Please design the end of the cloth strip that runs along the back of the thumb in an air-driven exercise glove. The datum is the middle of the thumb's end cap. At 10 mm behind it, your piece continues without a seam into a strip 28 mm wide.

The cap's two feet pass through the cloth 4 mm either side of the centre line. Each is 8 x 4.5 mm with round ends, long side along the thumb. Under the cloth lies a plate 18 mm wide that reaches 12 mm ahead of the datum, with a round front of 8.5 mm corner radius. An edge seam must pass round that plate and catch padding and a pocket below.

At worst the cloth is pulled lengthwise with 27 N. It must bend easily, hardly stretch, and stand a damp hand. We need 30,000 a year.

The strip has to pull without stretching, yet bend with the thumb. Neoprene sponge 2 mm thick between two nylon faces does both: the faces carry the pull and hold the stitches. A steel-rule die cuts it in one blank with the rest of the strip, so no seam crosses the line of pull.

The two slots are 8 x 4.5 mm, so the cap's feet fill them and cannot shift. They leave 19 mm of the 28 mm width. The worst pull is then 27 N over 19 x 2 mm, or 0.7 MPa.

The front reaches 17 mm past the datum, with corners of 13.5 mm radius. A seam 2 mm inside the edge then runs 3 mm clear of the plate along the sides and round the nose, so the needle never meets plastic.

The part in CadQuery (millimetres):

```python
"""Thumb tip panel."""

import cadquery as cq

CLOTH = 2
STRIP_W = 28  # cloth on the back of a digit
PANEL_BACK = 10  # the length of a strip that moves with one link
THUMB_REACH = 17
TENON_PITCH = 8
SHOULDER_L, SHOULDER_W = 8, 4.5  # it fills the slot in the cloth, and the plate seats on it

EDGE = STRIP_W / 2

cloth = (
    cq.Workplane("XY")
    .moveTo((THUMB_REACH - PANEL_BACK) / 2, 0)
    .rect(PANEL_BACK + THUMB_REACH, STRIP_W)
    .extrude(-CLOTH)
    .edges("|Z and >X")
    .fillet(EDGE - 0.5)
    .faces(">Z")
    .workplane(origin=(0, 0, 0))
    .pushPoints([(0, TENON_PITCH / 2), (0, -TENON_PITCH / 2)])
    .slot2D(SHOULDER_L, SHOULDER_W)
    .cutThruAll()
)

result = cloth
```
